A light robot drives on two rear wheels, and its nose slides over smooth indoor floors on two supports in all directions. Design that support.

Requirements, from the centre of its hole at the deck's underside:
- The deck is 3 mm thick, with a 13.2 mm round hole.
- The floor lies 7 mm below, measured square to the floor. The deck leans 5.1 degrees to it.
- Above the deck, 4 mm of height is free.
- It carries 0.4 N in use and about 5.5 N when someone leans on the robot.
- It must not scratch floors, and must stay in when the robot is lifted.
- Pupils fit it from below by hand, without tools.
- 6,000 a year.

The support has to slide, spare the floor and snap in, so I mould it in LDPE, which is slippery and soft enough to squeeze through the hole.

The foot is a dome of 6 mm radius, centred 1 mm below the deck. A sphere touches the floor the same way at any lean, so the 5.1 degrees needs no special shape. A 15 mm flange, 1 mm thick, bears against the deck's underside and carries the load.

The neck is 13 mm across, with 0.1 mm of play all round, and stands 3 mm above the deck, within the free height. Two nibs, each 2 mm wide, reach 0.3 mm over the hole's edge. They start 0.2 mm above the deck, so they snap over even a slightly thick sheet. The neck's top is tapered to find the hole.

The cup is hollow with a wall of about 0.9 mm. That avoids sink marks and lets the neck give as the nibs pass.

The part in CadQuery (millimetres):

```python
"""Skid. A soft cup that is pushed up through the chassis; the origin is the centre of its dome."""

import math

import cadquery as cq

PLAY = 0.2
SHEET = 3
SKID_D = 13
SKID_WALL = 0.9
SKID_PROUD = 3
SKID_FLANGE, FLANGE_D, DOME_D = 1, 15, 12
NIB, NIB_WIDE = 0.3, 2  # two nibs, fore and aft, catch over the deck

r, dome, deck = SKID_D / 2, DOME_D / 2, SKID_FLANGE + SHEET
top, hollow = deck + SKID_PROUD, dome - SKID_WALL
c45 = math.sqrt(0.5)

skid = (
    cq.Workplane("XZ")
    .moveTo(0, -dome)
    .threePointArc((dome * c45, -dome * c45), (dome, 0))
    .lineTo(FLANGE_D / 2, 0)
    .lineTo(FLANGE_D / 2, SKID_FLANGE)
    .lineTo(r, SKID_FLANGE)
    .lineTo(r, top - 0.5)
    .lineTo(r - 0.2, top)
    .lineTo(r - SKID_WALL + 0.1, top)
    .lineTo(r - SKID_WALL, SKID_FLANGE)
    .lineTo(hollow, 0)
    .threePointArc((hollow * c45, -hollow * c45), (0, -hollow))
    .close()
    .revolve(360, (0, 0, 0), (0, 1, 0))
)

catch = r + PLAY / 2 + NIB
nib = (
    cq.Workplane("XZ")
    .polyline([(r - 0.3, deck + PLAY), (catch, deck + PLAY), (catch, deck + PLAY + 0.3), (r - 0.3, top)])
    .close()
    .extrude(NIB_WIDE / 2, both=True)
)

result = skid.union(nib).union(nib.mirror("YZ"))
```
